A 25 g quadcopter lands on the lower ends of its four motor pods. Each needs a foot that softens the touch and doesn't scratch a table.
- The pod ends in a flat face, about 4.2 mm across, 3.2 mm above the ground.
- In its middle is a 2.4 mm hole through a 0.9 mm wall. Behind the wall the room is 4.2 mm across, and motor leads cross it 2.4 mm further up.
- Hard landing: 20 N over four feet.
- Fitted by hand from below, with no glue; it must not drop out in flight.
- 400,000 a year.

The foot has to be soft, and also squeeze through its own hole, so I mould it in TPE.

Outside it is a 4 mm cylinder ending in a dome of 2 mm radius, 3.2 mm tall in all. Its shoulder, a ring of 8 mm² round the stem, bears on the pod's face. At 5 N a foot it carries 5/8 = 0.6 MPa.

The stem is 2.4 mm thick and 0.9 long, the same as the wall. Behind the wall it widens to a 3.1 mm barb, 0.35 mm over the hole's edge all round, and then tapers to 1.8 mm so that it finds the hole. The barb ends 1.2 mm above the wall, well below the leads.

The mould parts at the shoulder. The barb is a small undercut, but the soft material strips out of the cavity, so no slide is needed.

CAD program (build123d, mm):

```python
"""Foot."""

from build123d import *

ARM_WALL = 0.9
POD_Z = 3.2
FOOT_R, STEM_D = 2, 2.4

neck = POD_Z + ARM_WALL
with BuildPart() as foot:
    with BuildSketch(Plane.XZ):
        with BuildLine():
            RadiusArc((0, 0), (FOOT_R, FOOT_R), -FOOT_R)
            Polyline((FOOT_R, FOOT_R), (FOOT_R, POD_Z), (STEM_D / 2, POD_Z), (STEM_D / 2, neck), (STEM_D / 2 + 0.35, neck),  # barb
                     (STEM_D / 2 + 0.35, neck + 0.2), (STEM_D / 2 - 0.3, neck + 1.2), (0, neck + 1.2), (0, 0))
        make_face()
    revolve(axis=Axis.Z)

result = foot.part
```
